A steering cylinder has spare mounting holes on one side, which must be kept free of salt and dirt in case they are needed later.

- Hole: M12 × 1.25, with a smooth 12.5 mm H7 seat in its first 4.5 mm. The core below is drilled 10.8 mm, and the hole is 22 mm deep.
- Pushed in by thumb, with no tool or glue; must stay in when hosed down, and come out without harming the thread.
- Covers the whole mouth and stands no more than 4 mm proud.
- Sun and salt spray; no working load.
- 4,000 a year, at very low cost.

I mould the cap in black LDPE, which gives easily under a thumb and cannot mark the thread.

It grips only in the smooth seat. Eight small ribs reach 12.9 mm across, 0.4 mm over the hole. Ribs deform more easily than a full ring, so the fit tolerates a cap moulded large. It also tolerates one moulded small: draft brings the ribs down to 12.84 mm just above their bevels, and LDPE of this size can easily vary by 0.15 mm either way, which still leaves 0.19 mm of grip there. With ribs only 0.12 mm over the hole, a cap moulded that small would have no grip and would not stay in. The ribs' lower ends are bevelled to start in the hole, and they stop 4.2 mm down, above the thread.

The stem continues to 7 mm deep, tapering from 10.5 mm under the head to 10.3 mm at its end. In the 10.8 mm core it has 0.21 to 0.25 mm to spare all round, which keeps the cap straight. It is hollow with a wall of about 1 mm, and the hollow runs up into the head, which is 1.3 mm thick at the middle. This avoids a thick lump that would sink as it cools.

A domed head, 13.5 mm across and 2 mm high, covers the 12.5 mm mouth. By itself it keeps dirt out but does not seal: it only rests on the face, and salt water that creeps under it can pass between the ribs. I therefore have the thread and the underside of the head smeared with waterproof grease before the cap is pushed in. The smooth seat is left clean, for the ribs to grip. If the hole is needed later, the grease must be washed out with solvent before the screw goes in, because the screw is set in locking compound, which does not hold on grease.

The model, in build123d:

```python
"""Blanking cap."""

from build123d import *

SHANK_SEAT = (12.5, 4.5)  # the hole's smooth H7 seat: diameter, depth
CAP_D, CAP_H, CAP_RIM = 13.5, 2, 0.8  # waterproof grease under the head and on the thread keeps salt water off
CAP_STEM, CAP_L, CAP_WALL, CAP_RIBS, CAP_RIB_D = 10.5, 7, 1, 8, SHANK_SEAT[0] + 0.4  # the ribs still grip if moulded 0.15 small


def turned(*profile):
    """A body of revolution about z, from (diameter, z) points."""
    with BuildPart() as body:
        with BuildSketch(Plane.XZ):
            Polygon(*[(d / 2, z) for d, z in profile], align=None)
        revolve(axis=Axis.Z)
    return body.part


stem, hollow, ceiling, ribs = CAP_STEM / 2, CAP_STEM / 2 - CAP_WALL, CAP_H - 1.3, SHANK_SEAT[1] - 0.3
with BuildPart() as cap:
    with BuildSketch(Plane.XZ) as section:
        with BuildLine():
            Polyline((0, CAP_H), (0, ceiling), (hollow, ceiling), (hollow + 0.1, -CAP_L), (stem - 0.1, -CAP_L), (stem, 0), (CAP_D / 2, 0), (CAP_D / 2, CAP_RIM))
            TangentArc((0, CAP_H), (CAP_D / 2, CAP_RIM), tangent=(1, 0))
        make_face()
        fillet([section.vertices().sort_by_distance(corner)[0] for corner in ((hollow, ceiling), (stem, 0))], 0.4)
    revolve(axis=Axis.Z)
    with BuildSketch(Plane.YX):  # ribs that grip in the smooth seat above the thread
        with PolarLocations(stem + 0.5, CAP_RIBS):
            Rectangle(2, 0.8)
        Circle(CAP_RIB_D / 2, mode=Mode.INTERSECT)
    extrude(amount=ribs, taper=0.5)
    add(turned((CAP_RIB_D - 1, -ribs), (CAP_RIB_D + 1, -ribs), (CAP_RIB_D + 1, 2 - ribs)), mode=Mode.SUBTRACT)

result = cap.part
```
